Sheets for the stator core of a small servo motor, stacked 27.4 mm high and bonded into a 37 mm bore. On the same axis an eight-pole rotor, 19.3 mm across, turns at up to 5000 rpm. The core carries twelve coils, one to a tooth, each of 78 turns of 0.28 mm wire laid in layers. Each coil side needs about 8.4 mm² plus a 0.1 mm film all round, and hardly any space can be left free between neighbouring coils. Peak torque is 0.76 N m. A motor takes 76 sheets, which makes 1,520,000 a year.

Eight poles at 5000 rpm magnetise the iron at 333 Hz, so I take 0.35 mm low-loss sheet, M270-35A. At this number a progressive die makes them.

A closed ring would need a lane for the winding needle in every slot. Instead each slot has a slit behind it. Eleven of them end in a 0.65 mm hole, with a 0.4 mm web at the rim. The ring opens on these hinges and each tooth is wound free. The twelfth slit runs out into a notch in place of the web, which also marks how the sheets lie.

Teeth are 2.8 mm wide. Half a tooth's flux needs 1.4 mm of ring; at a hinge 1.06 + 0.4 = 1.46 mm is left. The notched joint has no web, and with a hole like the others it would have only the 1.06 mm. That is 0.34 mm too little, and would drive the iron there to 1.3 times the teeth's flux density. So this joint has no hole, and its notch is only 0.4 mm deep: 2.11 - 0.4 = 1.71 mm is left.

The bore is 20 mm, for a running gap of 0.35 mm, and slot mouths are 1 mm. The outside is 36.94 mm, which leaves room for adhesive.

CAD program (CadQuery, mm):

```python
"""Stator lamination. Twelve teeth on eleven hinges; the twelfth is notched away, and marks how the sheets lie."""

import math
import cadquery as cq

BOND = 0.06  # play of a bonded seat
FRAME_BORE = 37
LAMINATION_T = 0.35
STATOR_OD, STATOR_BORE = FRAME_BORE - BOND, 20
SLOTS = 12
SLOT_PITCH = 360 / SLOTS
TOOTH_W, SLOT_OPENING, SLOT_R = 2.8, 1, 0.2
SHOE, SLOT_BACK = 10.9, 15.8  # the winding room along a tooth, from the axis
HINGE_WEB, HINGE_HOLE, SLIT = 0.4, 0.65, 0.02  # the core opens out on these hinges, so that each tooth is wound free, in layers
HINGE_R = (STATOR_OD - HINGE_HOLE) / 2 - HINGE_WEB


def tan(degrees):
    return math.tan(math.radians(degrees))


def polar(radius, degrees):
    return radius * math.cos(math.radians(degrees)), radius * math.sin(math.radians(degrees))


def turned_by(corners, degrees):
    c, s = polar(1, degrees)
    return [(x * c - y * s, x * s + y * c) for x, y in corners]


def toward_slot(x, short):
    """The y beside the tooth on x that stops so far short of the slot's middle."""
    return x * tan(SLOT_PITCH / 2) - short / polar(1, SLOT_PITCH / 2)[0]


SLOT_APEX = SLOT_BACK / polar(1, SLOT_PITCH / 2)[0]


def slot_corners():
    """A slot along x between two T-shaped teeth, open to the bore."""
    side = [(STATOR_BORE / 2 - 1, -SLOT_OPENING / 2),
            *turned_by([(SHOE, toward_slot(SHOE, SLOT_OPENING / 2)), (SHOE, TOOTH_W / 2), (SLOT_BACK, TOOTH_W / 2)], -SLOT_PITCH / 2)]
    return [*side, (SLOT_APEX, 0), *[(x, -y) for x, y in side[::-1]]]


def bar(start, end, width):
    """A cutter along x, as thick as the sheet."""
    return (
        cq.Workplane("XY")
        .box(end - start, width, LAMINATION_T, centered=(False, True, False))
        .translate((start, 0, 0))
    )


# a slot, rounded in its four wide corners, with the slit that runs on to the hinge
slot = (
    cq.Workplane("XY")
    .polyline(slot_corners())
    .close()
    .extrude(LAMINATION_T)
    .edges("|Z")
    .filter(lambda e: abs(e.Center().y) > SLOT_OPENING)
    .fillet(SLOT_R)
    .union(bar(SLOT_BACK, HINGE_R, SLIT))
)

# the twelfth joint is open, and has no hole; its notch is only as deep as a web
open_joint = (
    bar(SLOT_BACK, STATOR_OD, SLIT)
    .union(bar(STATOR_OD / 2 - HINGE_WEB, STATOR_OD, HINGE_HOLE))
    .rotate((0, 0, 0), (0, 0, 1), SLOT_PITCH / 2)
)

lamination = (
    cq.Workplane("XY")
    .circle(STATOR_OD / 2)
    .circle(STATOR_BORE / 2)
    .extrude(LAMINATION_T)
    .polarArray(0, SLOT_PITCH / 2, 360, SLOTS)
    .eachpoint(slot.val(), combine="cut")
    .polarArray(HINGE_R, 1.5 * SLOT_PITCH, 360 - 2 * SLOT_PITCH, SLOTS - 1)
    .circle(HINGE_HOLE / 2)
    .cutThruAll()
    .cut(open_joint)
)

result = lamination
```
